- Turned by a key lock, it blocks the release button of a drive carrier. 20 000 a year, indoors.
- Datum: the lock's axis; y is the depth behind the front panel's face.
- Lock plug: tail 6 mm across with flats 4.6 apart, shoulder at y 9.7; M3 screw and spring washer behind. It turns 90 degrees, from upright to pointing sideways at the carrier.
- Upright: the cover's underside is 11.9 above the axis and its top 12.7. A slot in it, 14 × 2.5, lets the cam rise.
- Sideways: it passes a wall at 6.85 to 7.65 from the axis, through a window whose lower edge is 2.8 below the axis.
- Button's leg: ends at y 9.3, 9.5 to 10.8 from the axis. A hard press puts 48 N on the cam, toward the rear.
- Carrier's front block: face at y 12.1.

Reach settles this part. It must cover the whole of the button's leg, out to 10.8 mm, yet stay below the cover's top at 12.7 mm when upright. I make it 12.4 mm.

The arm is 5 mm wide, which leaves 0.3 mm to the window's lower edge. The hub is 11 mm across, so it clears the wall by 1.35 mm and still has metal round the double-D hole. That hole is 0.1 mm larger than the tail.

The cam is 1.5 mm thick and lies from y 9.7 to 11.2, so it clears the leg by 0.4 mm and the block by 0.9 mm. Where the arm leaves the hub, 48 N at about 5.2 mm gives 48 × 5.2 / 1.875 = 133 MPa, which mild steel bears. Fillets of 1.5 mm ease that corner.

It is flat, so one compound die pierces and blanks it from DC01. It is then tumbled and zinc plated.

CAD program (CadQuery, mm):

```python
"""Lock cam. Upright in the cover's slot when open; locked, it lies in the carrier, before the block's wall and behind the button's leg.

Here z is the lock's axis: it starts at the cam's rear face, 11.2 behind the panel's face, and points to the front. The arm points along y.
"""

import cadquery as cq

TAIL_D = 6
TAIL_FLATS = 4.6
CAM_T = 1.5
CAM_REACH = 12.4
CAM_W = 5
CAM_HUB = 11


def double_d(d, flats, length):
    flat_bar = cq.Workplane("XY").rect(flats, d).extrude(length)
    return cq.Workplane("XY").circle(d / 2).extrude(length).intersect(flat_bar)


arm = (
    cq.Workplane("XY")
    .center(0, (CAM_REACH - CAM_W / 2) / 2)
    .slot2D(CAM_REACH + CAM_W / 2, CAM_W, 90)
    .extrude(CAM_T)
)

cam = (
    cq.Workplane("XY")
    .circle(CAM_HUB / 2)
    .extrude(CAM_T)
    .union(arm)
    .edges("|Z")
    .edges(cq.selectors.BoxSelector((-CAM_W, 4, 0), (CAM_W, 5, CAM_T)))
    .fillet(1.5)
    .cut(double_d(TAIL_D + 0.1, TAIL_FLATS + 0.1, CAM_T))
)

result = cam
```
